Cables for the moving carriage of a sprue picker arrive in a conduit and have to be anchored and sorted there. Design the fixed half of the box; a U-shaped hood will close its front and sides.

It mounts on a vertical plate with two M5 threads, one 50 mm above the other. Datum is the lower thread. The conduit comes from above on an axis 24 mm off the plate and 17 mm to the right as one faces the plate, through an M25 fitting with a 30 mm hexagon and a lock nut. Two motor cables go straight on down through an M20 gland on the same axis. A signal lead changes over at a plug block, 18 x 14 mm and 32 high with its plug, held by two M3 screws 10 mm apart. It goes on by a second plug, which stands 14 mm out of the block's end, and leaves upward as a 3 mm lead.

The conduit hangs on the box with about 0.5 kg, at 10 m/s² sideways. 300 a year.

One strip of 1.5 mm DC01, folded into a C, makes back wall, floor, roof and two 14 mm lips. With the sides open, every nut and plug can be reached before the hood goes on. The lips carry clinch nuts for the hood's two M3 screws, since sheet this thin holds no thread.

The box is 56 deep, 58 wide and 140 high with its hood. Depth and width take the fitting's hexagon, 35 mm over corners, with the plug block beside it. The height leaves the signal lead about 100 mm above its plug to bend over from the conduit.

Roof and floor have 25.5 and 20.5 mm holes on one axis, so the motor cables run straight. A 6 mm hole in the roof takes a grommet for the outgoing lead. The conduit's load is a few newtons, and two M5 screws hold it. Powder coating is masked at the screw seats for earthing.

The part in CadQuery (millimetres):

```python
"""Carriage box. x counts from the plate, y from the middle of the width, z from the underside; the datum, the lower M5 thread, is at y = -13, z = 20."""

import cadquery as cq

ARM_Y = 160  # y of the picker's arm, in the carriage's coordinates
CLEARANCE = {3: 3.4, 4: 4.5, 5: 5.5, 6: 6.6}
CLINCH = {3: (4.2, 6.3, 1.5), 4: (5.4, 7.9, 2), 5: (6.4, 8.7, 2)}  # hardened self-clinching nuts, for every thread in thin sheet: hole, body, height

SHEET, BEND_R = 1.5, 1.5
CARRIAGE_BOX = (56, 58, 140)
BOX_LIP = 14
CARRIAGE_BOX_AT = (171, 10)  # y, z
CARRIAGE_BOX_SCREWS = [(ARM_Y - 2, 30), (ARM_Y - 2, 80)]
SMALL_GROMMET = (6, 4)
THIN = dict(d=25, thread=25, flats=30, sleeve=32, high=34)
LEAD_PLUG_SCREWS = [(-5, 0), (5, 0)]
SWITCH_PLUG_AT = (14, -19)
GLAND = dict(thread=20, flats=24, high=20)


def in_box(at, points):
    return [(y - at[0], z - at[1]) for y, z in points]


def around(at, points):
    return [(at[0] + a, at[1] + b) for a, b in points]


SWITCH_LEAD_HOLE, CARRIAGE_GLAND = (44, SWITCH_PLUG_AT[1]), (24, 4)

depth, width, height = CARRIAGE_BOX
front = depth - SHEET
fold_width = width - 2 * SHEET - 2 * BEND_R
CORNER = (False, True, False)

# Wall on x = 0, floor, roof and two lips.
inside = (
    cq.Workplane("XY", origin=(SHEET, 0, SHEET))
    .box(front - 2 * SHEET, width, height - 2 * SHEET, centered=CORNER)
    .edges("|Y")
    .fillet(BEND_R)
)
opening = cq.Workplane("XY", origin=(front - 2 * SHEET, 0, BOX_LIP)).box(
    3 * SHEET, width, height - 2 * BOX_LIP, centered=CORNER
)
box = (
    cq.Workplane("XY")
    .box(front, fold_width, height, centered=CORNER)
    .edges("|Y")
    .fillet(BEND_R + SHEET)
    .cut(inside)
    .cut(opening)
)
for z in (0, height - SHEET):
    box = box.union(
        cq.Workplane("XY", origin=(3 * SHEET, 0, z)).box(
            front - 6 * SHEET, width - 2 * SHEET - 0.6, SHEET, centered=CORNER
        )
    )

# the screws that hold the hood to the lips
lip_holes = (
    cq.Workplane("YZ", origin=(front - SHEET, 0, 0))
    .pushPoints([(0, BOX_LIP - 5), (0, height - BOX_LIP + 5)])
    .circle(CLINCH[3][0] / 2)
    .extrude(SHEET)
)
roof_holes = (
    cq.Workplane("XY", origin=(0, 0, height - SHEET))
    .pushPoints([CARRIAGE_GLAND])
    .circle((THIN["thread"] + 0.5) / 2)
    .pushPoints([SWITCH_LEAD_HOLE])
    .circle(SMALL_GROMMET[0] / 2)
    .extrude(SHEET)
)
floor_holes = (
    cq.Workplane("XY")
    .pushPoints([CARRIAGE_GLAND])
    .circle((GLAND["thread"] + 0.5) / 2)
    .pushPoints(around(SWITCH_PLUG_AT, LEAD_PLUG_SCREWS))
    .circle(CLEARANCE[3] / 2)
    .extrude(SHEET)
)
wall_holes = (
    cq.Workplane("YZ")
    .pushPoints(in_box(CARRIAGE_BOX_AT, CARRIAGE_BOX_SCREWS))
    .circle(CLEARANCE[5] / 2)
    .extrude(SHEET)
)

result = box.cut(lip_holes).cut(roof_holes).cut(floor_holes).cut(wall_holes)
```
